Between a robot's trunk and its ball-shaped shoulder runs a short neck. This cover hides the neck's inner parts, and must get out of the way while the arm is fitted. Distances are measured inboard from the ball's centre.

- Ball: 54 mm radius. It tilts 70° against the cover and mustn't touch it.
- Neck: a barrel of 71.6 mm diameter from 50 to 79 mm, with a pilot hole for a 2.9 mm tapping screw on top, at 67 mm.
- Trunk: a fixed ring with an 84 mm hole, its outer face at 58 mm. The cover turns inside it and should reach behind it. The ring comes in two halves, which go on only after the arm.
- The ball's two halves close round the neck from front and rear. The cover then has to stand 10 mm further inboard.
- Visible, touched by visitors, no load beyond a hand's grip.
- 240 a year, the same piece for both arms.

A plain tube does all of this, because a tube can slide. Its 72 mm bore runs on the barrel with 0.2 mm of play all round, and a 2 mm wall brings it to 76 mm outside. In the trunk's 84 mm hole that leaves an even 4 mm gap.

The inboard end lies at 74 mm, 16 mm behind the ring's face, so nobody looks past it. Slid back by 10 mm it reaches 84 mm and still has 27 mm of the barrel inside it.

The outboard end is hollowed to a sphere of 55 mm radius about the ball's centre. The gap to the ball is thus 1 mm all round, and stays so while the arm lifts.

One 3.2 mm hole on top takes the screw that fixes the sleeve once the arm is closed. A lathe could turn the spherical end too, as its centre lies on the tube's axis, but the screw hole would have to be drilled separately; sintered in PA12 both come with the part. Paint matches it to the arm.

The model, in CadQuery:

```python
"""Stub sleeve. Laps the ball with 1 mm of gap. It is slid back while the arm's halves close round the stub."""

import cadquery as cq

SKIN_T = 2
BALL_R = 54
STUB_D = 76
SLEEVE = dict(start=-74, screw=-67, back=10, barrel=-50)  # along the stub from the ball's centre

piece = (
    cq.Workplane("YZ", origin=(SLEEVE["start"], 0, 0))
    .circle(STUB_D / 2)
    .circle(STUB_D / 2 - SKIN_T)
    .extrude(-SLEEVE["start"] - 30)
)
ball = cq.Workplane("YZ").sphere(BALL_R + 1)
screw = cq.Workplane("XY", origin=(SLEEVE["screw"], 0, STUB_D / 2)).circle(3.2 / 2).extrude(-4)

result = piece.cut(ball).cut(screw)
```
